Each of a 200 V servo motor's twelve stator teeth needs both ends of its iron stack capped, to keep the coil off the iron and in shape while it is wound. Distances are from the motor's axis along the tooth, and heights from the stack's end. The tooth is 3.8 mm wide up to the yoke's flat at 22.8; film liners 0.25 mm thick line its flanks and stand 1.5 high. The coil lies from 14.7 to 22.5 and builds up 1.35 mm at its inner end and 2.65 at its outer. Behind the tooth, at 24.3, the iron has a slot of 2.2 × 1.1 mm, and two 1.2 mm pegs stand 0.25 high at 15.2 and 21.8. At the rear, pins of 0.8 mm at 23.5, 2.5 either side, take the wire's ends, and a circuit board lies at 5.5. One shape should serve both ends: 1.44 million a year.

Hot copper at 200 V, wound under tension, asks for a stiff, flame-retardant insulator: PBT with 30% glass, injection moulded.

A plinth 1.7 mm high carries on the tooth's outline behind the liners, so no gap opens where they end. Across it lies a bridge 0.8 mm thick and 4.3 wide, which covers the liners' ends; its edges are rounded by 0.7 mm for the wire.

Two guides hold the coil. The inner one is 4.4 mm high, above the 3.85 the coil reaches there. The outer one is 5.5, above its 5.15, and also carries the board. Notches down to 4 mm let the wire reach its pins.

The pins press into 0.72 mm holes that stop 1.3 mm above the iron, which insulates them. A peg of 2.1 × 1.0 mm locates the cap in the slot, and two shallow recesses clear the stack's pegs. Guides and peg have 1° of draft.

The model, in CadQuery:

```python
"""Tooth insulator."""

import math
import cadquery as cq

MOULD_DRAFT = 1
TOOTH_W = 3.8
YOKE_X = 22.8  # from the axis to the yoke's flat inner face
TIP_X = 14.4  # where the tooth widens into its tip
TIP_W = 5.2
SLOT_R = 0.5
INTERLOCKS = ((15.2, 0), (21.8, 0))  # half-sheared pegs that lock each lamination into the next
INTERLOCK = (1.2, 0.25, 0.02)  # diameter, height, interference
PEG_X = 24.3
PEG_SLOT = (2.2, 1.1)  # short, since the tooth's flux passes its ends on the way to the yoke
LINER_T = 0.25
LINER_LAP = 1.5  # it stands so far past each end of the stack
PLINTH_H = LINER_LAP + 0.2  # the insulator's foot carries on the tooth's outline behind the liners
PLINTH_X = (13.4, 25.5)
PLINTH_W = 11.8
BRIDGE_T = 0.8  # covers the liners' ends
BRIDGE_R = 0.7
INNER_GUIDE = (1.2, 6.8, 4.4)  # thickness, width, height over the stack
OUTER_GUIDE = (2.2, 10.8, 5.5)
TERMINALS = ((23.5, -2.5), (23.5, 2.5))  # they keep the connection board's copper 2.5 off the frame
TERMINAL_HOLE = 0.72
TERMINAL_FOOT = 1.3  # plastic between pin and stack
NOTCH_H = 4  # floor of the guide's notches, where the wire is wrapped on the pins
COIL_LAYERS = ((14.7, 1.35), (16, 1.8), (17.6, 2.2), (19.3, 2.65))  # where each step begins, and its build
COIL_END_X = 22.5

TIP_EDGE_X = TIP_X - (TIP_W - TOOTH_W) / 2  # the tip widens at 45 degrees
BOBBIN_W = TOOTH_W + 2 * LINER_T
COIL_X = COIL_LAYERS[0][0]


def insulator_body():
    """Plinth, bridge and the two coil guides, on the stack's end face."""
    side = [(PLINTH_X[0], TIP_W / 2), (TIP_EDGE_X, TIP_W / 2), (TIP_X, TOOTH_W / 2), (YOKE_X, TOOTH_W / 2),
            (YOKE_X, PLINTH_W / 2), (PLINTH_X[1], PLINTH_W / 2)]
    body = (
        cq.Workplane("XY")
        .polyline([(x, -y) for x, y in side] + side[::-1])
        .close()
        .extrude(PLINTH_H)
        .edges("|Z")
        .filter(lambda e: math.isclose(abs(e.Center().y), TOOTH_W / 2, abs_tol=1e-5))
        .fillet(SLOT_R)
    )

    bridge = (
        cq.Workplane("XY", origin=(COIL_X - 0.5, 0, PLINTH_H))
        .box(COIL_END_X - COIL_X + 1, BOBBIN_W, BRIDGE_T, centered=(False, True, False))
        .edges("|X and >Z")
        .fillet(BRIDGE_R)
    )
    body = body.union(bridge)

    for x, (thickness, width, height) in ((COIL_X - INNER_GUIDE[0], INNER_GUIDE), (COIL_END_X, OUTER_GUIDE)):
        guide = (
            cq.Workplane("XY", origin=(x + thickness / 2, 0, PLINTH_H))
            .rect(thickness, width)
            .extrude(height - PLINTH_H, taper=MOULD_DRAFT)
        )
        body = body.union(guide)

    # the wire reaches its pins through these notches
    top = 2.4 / 2
    floor = top - (OUTER_GUIDE[2] - NOTCH_H) / math.tan(math.radians(84))
    for _, y in TERMINALS:
        notch = (
            cq.Workplane("YZ", origin=(COIL_END_X, 0, 0))
            .polyline([(y - floor, NOTCH_H), (y + floor, NOTCH_H),
                       (y + top, OUTER_GUIDE[2]), (y - top, OUTER_GUIDE[2])])
            .close()
            .extrude(OUTER_GUIDE[0])
        )
        body = body.cut(notch)
    return body


def make_tooth_insulator():
    terminal_holes = (
        cq.Workplane("XY", origin=(0, 0, TERMINAL_FOOT))
        .pushPoints(TERMINALS)
        .circle(TERMINAL_HOLE / 2)
        .extrude(NOTCH_H)
    )
    # room for the last lamination's pegs
    interlock_holes = (
        cq.Workplane("XY")
        .pushPoints(INTERLOCKS)
        .circle(INTERLOCK[0] / 2 + 0.2)
        .extrude(INTERLOCK[1] + 0.15)
    )
    peg = (
        cq.Workplane("XY", origin=(PEG_X, 0, 0))
        .slot2D(PEG_SLOT[0] - 0.1, PEG_SLOT[1] - 0.1, 90)
        .extrude(-1.4, taper=MOULD_DRAFT)
    )
    return insulator_body().cut(terminal_holes).cut(interlock_holes).union(peg)


result = make_tooth_insulator()
```
